This piece closes the housing of a half-inch ball valve and forms its male pipe end. Measure from the ball's centre, x towards the male end.

The housing has an M27 × 1 thread from x 6.8 to 13.2 and a flat end face, 32.5 mm across, at 13.2. The cap is screwed in with a spanner until it stops hard on that face, because its position sets how far the seats are squeezed. Anaerobic sealant in the thread seals and locks it. A seat, 21.45 mm outside and 15 mm inside, stands on a floor in the cap at x 11.5, held to 0.02 mm. The 25 mm ball turns just inside it. The outer end is R 1/2 to ISO 7-1, with a 15 mm way through, and may reach x 50.

Pressure is 40 bar, proof 60, so up to 3.4 kN pushes the cap outwards. It carries fuel gas or water at -20 to +60 °C. We need 200,000 a year.

A round piece with a wide collar and spanner flats suits a forging pressed along its axis, in CW617N brass. It is then turned, and left as bare brass all over. Pocket floor and shoulder are cut in one chucking, since the distance between them sets the squeeze on the seats.

The spigot carries 4.8 mm of M27 × 1 thread. Behind it a relief, 1.6 mm wide and 25.6 mm across, lets the threading tool run out and the shoulder close fully. The 21.5 mm pocket leaves about 2 mm of wall under the thread.

The collar matches the housing at 32.5 mm. Next to it is a 25 mm octagon with 1.5 degrees of draft. It is only 5.2 mm long, which keeps the cap short but gives the spanner little hold. The male end is 17.5 mm long with 14.8 mm of taper thread, and the cap ends at x 40.2.

CAD program (CadQuery, mm):

```python
"""End cap."""

from math import radians, tan

import cadquery as cq

PIPE_D = 20.955
PIPE_TAPER = 1 / 16
PIPE_GAUGE = 8.2
BORE = 15
FLATS, FLATS_CORNER, FLATS_FACE = 25, 1.5, 25.6
FLATS_CHAMFER, CORNER_RISE = 30, 2  # the cone that takes the corners off spanner flats
CHAMFER = 0.5
DRAFT = 3
STOCK = 1
JOINT_X = 13.2
RIM_OD = 32.5
SOCKET_BLEND = 0.8
RELIEF_W = 1.6
CAP_THREAD = 27
COLLAR_X = 17.5
CAP_FLATS_X = 22.7
MALE_X = 40.2
MALE_CHAMFER = 1.2
SPIGOT_X, SPIGOT_CHAMFER, SPIGOT_RELIEF_D = 6.8, 0.7, 25.6
POCKET_D, POCKET_X = 21.5, 11.5
CORNER_CUT = CORNER_RISE * tan(radians(FLATS_CHAMFER))


def male_radius(x):
    """The crest of the R 1/2 thread."""
    return (PIPE_D + (MALE_X - PIPE_GAUGE - x) * PIPE_TAPER) / 2


def octagon():
    """Spanner flats, with a corner on top."""
    corner_radius = FLATS / 2 / cq.Vector(1, 0, 0).dot(cq.Vector(1, tan(radians(22.5)), 0).normalized())
    return cq.Sketch().regularPolygon(corner_radius, 8).vertices().fillet(FLATS_CORNER)


def cap_blank():
    """The forged collar and flats of the end cap, drafted from the joint face."""
    collar = (
        cq.Workplane("YZ", origin=(JOINT_X - STOCK, 0, 0))
        .circle(RIM_OD / 2 + STOCK * tan(radians(DRAFT)))
        .extrude(COLLAR_X - JOINT_X + STOCK, taper=DRAFT)
        .faces(">X").edges().fillet(CHAMFER)
    )
    flats = (
        cq.Workplane("YZ", origin=(COLLAR_X, 0, 0))
        .placeSketch(octagon())
        .extrude(CAP_FLATS_X - COLLAR_X + STOCK, taper=DRAFT / 2)
    )
    blank = collar.union(flats)
    shoulder = blank.faces("|X").faces(">X[-2]").val()
    return blank.newObject(shoulder.innerWires()[0].Edges()).fillet(SOCKET_BLEND)


relief_x, tip_x = JOINT_X - RELIEF_W, MALE_X - MALE_CHAMFER

# Turned: M27 x 1 spigot, seat pocket, bore, R 1/2 thread
turned = (
    cq.Workplane("XY")
    .polyline([
        (SPIGOT_X, POCKET_D / 2 + CHAMFER), (SPIGOT_X + CHAMFER, POCKET_D / 2), (POCKET_X, POCKET_D / 2), (POCKET_X, BORE / 2),
        (MALE_X - CHAMFER, BORE / 2), (MALE_X, BORE / 2 + CHAMFER), (MALE_X, male_radius(tip_x) - MALE_CHAMFER),
        (tip_x, male_radius(tip_x)), (CAP_FLATS_X, male_radius(CAP_FLATS_X)), (CAP_FLATS_X, FLATS_FACE / 2),
        (CAP_FLATS_X - CORNER_CUT, FLATS_FACE / 2 + CORNER_RISE), (COLLAR_X, RIM_OD), (JOINT_X, RIM_OD),
        (JOINT_X, SPIGOT_RELIEF_D / 2), (relief_x, SPIGOT_RELIEF_D / 2), (relief_x, CAP_THREAD / 2),
        (SPIGOT_X + SPIGOT_CHAMFER, CAP_THREAD / 2), (SPIGOT_X, CAP_THREAD / 2 - SPIGOT_CHAMFER),
    ])
    .close()
    .revolve(360, (0, 0, 0), (1, 0, 0))
)

spigot_end = cq.Workplane("YZ", origin=(SPIGOT_X, 0, 0))
result = (
    cap_blank()
    .union(spigot_end.circle(CAP_THREAD / 2 + STOCK).extrude(JOINT_X - SPIGOT_X))
    .union(spigot_end.circle(PIPE_D / 2 + STOCK).extrude(MALE_X - SPIGOT_X))
    .intersect(turned)
)
```
